The foot plate of the gripper has holes right through it: four M4 on 24 x 24 mm and two of 3 mm at x = ±12, all measured from its centre. They take the mounting screws and a locating pin from outside, and the plate is 5 mm thick. We need something on its inner face that closes them against dust and, as IP40 asks, against anything of 1 mm or more, and keeps the 24 V wiring above from touching bare metal.

The space there is a 36 mm square opening with its corners cut off by 4 mm. On each side along x, a wire duct 20 mm wide widens it, to 46 mm in all; the 24 V wires enter through one of them, some 10 mm above the plate. Wires lie loose, 0.9 mm above the plate. It sees no load, only the warmth of the electronics. 500 a year.

With 0.9 mm under the wires, a film is enough: self-adhesive polyester, 0.3 mm thick, laser-cut from sheet. It needs no fixings, and a drawing change costs no tool. It doesn't stop a screw, though: one that comes through the plate pierces it and can reach the 24 V wires. The gripper's mounting drawing must limit the screws and the pin to 4.5 mm of depth in the plate.

A 34 mm square reaches 3 mm past the edges of the M4 holes, which gives the adhesive a sealing margin all round, and stays 1 mm off the walls. In the ducts it leaves 6 mm of plate uncovered on each side; the wires pass high above that and come down only over the film. Square corners would foul the cut-off corners of the opening, so they are rounded to 6 mm and clear them by about 1 mm. A 4 mm radius would clear them by only about 0.25 mm, which is too little for a film stuck on by hand: 0.5 mm off toward a corner, it would be pinched under the opening's edge and hold the plate off. With 6 mm, the rounded corners still reach 2.6 mm past the M4 holes.

The model, in CadQuery:

```python
"""Insulator."""

import cadquery as cq

FILM, FILM_CORNER, FILM_T = 34, 6, 0.3

result = (
    cq.Workplane("XY")
    .rect(FILM, FILM)
    .extrude(FILM_T)
    .edges("|Z")
    .fillet(FILM_CORNER)
)
```
